A foam pad forms the backrest of a power wheelchair. This part carries the pad on the two upright tubes of the back frame.

Heights are from the frame's lower datum, widths from the middle:
- The tubes are 25 mm across, at ±158.5 mm. They have screw holes for 4.2 mm screws at heights 175 and 305. A cross tube of the same size joins them at height 385, flush with their fronts.
- The pad covers heights 135 to 420 and ±179 mm, with rounded corners. This part must not show round it.
- A sensor's soft 6 mm hose passes through at height 282. It swings 30° to each side about an upright axis 49 mm behind this part.
- The sensor's nozzle begins 18 mm behind this part.
- The rider leans on the pad with up to 500 N, spread over it.

Bare edges may be touched when the pad is off. 20 a year.

The pad needs a flat, light backing that spans 317 mm between the tubes. A 2 mm sheet of 5052 does it. Its 255 × 342 mm outline, with 20 mm corners, stays 8 to 15 mm inside the pad's edges.

Leaning gives 500 N × 317 mm / 8 = 20 N m at the middle. With the slot taken out, 154 mm³ remain, so the stress is about 130 MPa, against 190 for this sheet. As a simple beam, slot included, it would bow about 18 mm, as far as the nozzle, which lies in line with the slot and would enter it without touching. The cross tube and the screwed edges reduce that, and the give is welcome behind a back. A 3 mm sheet would be stiffer but half as heavy again.

The hose moves 49 × tan 30° = 28 mm each way. The slot is 80 × 24 mm, which leaves room at both ends.

The sheet is laser-cut, its edges are brushed to a 0.3 mm break, and it is powder-coated. Four 4.6 mm holes take the screws.

The model, in build123d:

```python
"""Back plate, lying flat: x is the height from the frame's lower datum, y the width from the middle, and z = 0 the face under the pad."""

from functools import cache
from build123d import *

SIDES = (-1, 1)  # left, right
BACK_HALF = 158.5
BACK_SCREWS_W = (175, 305)
EDGE_BREAK = 0.3  # brushed onto the outline and the slot
SHELF_W = 260
WIRE_H = 22
CUT = Mode.SUBTRACT
CENTRE = [(0, 0)]


def panel(x0, x1, y0, y1, r=0):
    with BuildSketch() as sketch:
        with Locations(((x0 + x1) / 2, (y0 + y1) / 2)):
            RectangleRounded(abs(x1 - x0), abs(y1 - y0), r) if r else Rectangle(abs(x1 - x0), abs(y1 - y0))
    return sketch.sketch


def slot(a, b, width):
    with BuildSketch() as sketch:
        SlotCenterPoint(((a[0] + b[0]) / 2, (a[1] + b[1]) / 2), b, width)
    return sketch.sketch


def prism(sketch, z0, z1, plane=Plane.XY, mode=Mode.ADD):
    extrude(plane.offset(z0) * sketch, amount=z1 - z0, dir=plane.z_dir, mode=mode)


def rods(d, z0, z1, at=CENTRE, plane=Plane.XY, mode=Mode.ADD):
    with BuildSketch() as sketch:
        with Locations(*at):
            Circle(d / 2)
    prism(sketch.sketch, z0, z1, plane, mode)


def holes(d, z0, z1, at=CENTRE, plane=Plane.XY):
    rods(d, z0, z1, at, plane, CUT)


def break_edges(sheet, t, by):
    """Breaks the cut edges on both faces of a sheet t thick; 0 leaves them as the laser does."""
    normals = {}
    for face in sheet.faces():
        for edge in face.edges():
            normals.setdefault(edge, []).append(face.normal_at(edge @ 0.5))
    if by:
        chamfer([edge for edge, sides in normals.items() if abs(sides[0].dot(sides[-1])) < 0.5 and abs(edge.length - t) > 0.001], by)


def wire_slot(half, width):
    # The sensor's hose swings in it, behind the rider
    return slot((SHELF_W + WIRE_H, -half), (SHELF_W + WIRE_H, half), width)


@cache
def make_back_plate(edge=EDGE_BREAK):
    with BuildPart() as plate:
        prism(panel(150, 405, -171, 171, 20), -2, 0)
        prism(wire_slot(28, 24), -2, 0, mode=CUT)
        break_edges(plate, 2, edge)
        holes(4.6, -2, 0, [(w, s * BACK_HALF) for w in BACK_SCREWS_W for s in SIDES])
    return plate.part


result = make_back_plate()
```
